The washing drone lands on two carbon skid tubes, 18 mm outside and 16 mm inside. Their cut ends need a foot that grips wet paving, softens the touch and keeps water and grit out of the tube.

Measure from the tube's end, along its axis. The first 40 mm are free of other parts. The aircraft weighs about 8 kg, and a crooked landing can put all of that, 80 N, on one foot. It must stay on when dragged over kerbs, yet a crew should be able to replace it by hand. Sun, detergent and frost are normal. Four feet for each aircraft make 800 a year.

Grip, sealing and a hold without tools all point to one rubber cup. EPDM stands sun, water and detergent, and at 80 Shore A it is firm enough not to roll off the tube. It is transfer-moulded.

The bore is 17.5 mm, so the 18 mm tube stretches it by about 3% and it holds by friction. It grips over 23 mm, more than the tube's diameter, which resists levering at a kerb. A 3 mm end wall covers the cut edge.

The outside is 24 mm at its widest, which leaves about 3 mm of rubber under the tube. That widest line lies 8 mm from the open end and is the mould's parting, and the cap tapers away from it both ways. The closed end is rounded to 4 mm so that it slides over edges.

The model, in build123d:

```python
"""Skid cap. Z runs outward along the tube from the cap's open end; the tube's end comes to Z = 23."""

from build123d import *

UP = (0, 0, 1)
SKID_D = 18
CAP_D = 24
CAP_LENGTH = 26


def rod(at, along, d, length):
    return Solid.make_cylinder(d / 2, length, Plane(origin=at, z_dir=along))


def chamfered(steps, inward=True):
    """A turned profile as (radius, place) points, with its chamfers worked in."""
    points = [Vector(s[0] / 2, s[1]) for s in steps]
    face = Vector(-1 if inward else 1, 0)
    around, out = [points[0] + face, *points, points[-1] + face], []
    for before, here, after, step in zip(around, around[1:], around[2:], steps):
        out += [here + (p - here).normalized() * step[2] for p in (before, after)] if len(step) > 2 else [here]
    return [(p.X, p.Y) for p in out]


def half_section(profile, axis=Axis.Z):
    outside = chamfered(profile[0])
    inside = chamfered(profile[1], False) if profile[1] else [(0, outside[0][1]), (0, outside[-1][1])]
    return Face(Wire.make_polygon([(r, 0, z) if axis == Axis.Z else (z, -r, 0) for r, z in outside + inside[::-1]]))


with BuildPart() as cap:
    revolve(half_section(([(CAP_D - 2, 0), (CAP_D, 8), (CAP_D - 0.6, CAP_LENGTH)], [])), Axis.Z)
    fillet(cap.edges().sort_by(Axis.Z)[-1], 4)
    add(rod((0, 0, 0), UP, SKID_D - 0.5, CAP_LENGTH - 3), mode=Mode.SUBTRACT)

result = cap.part
```
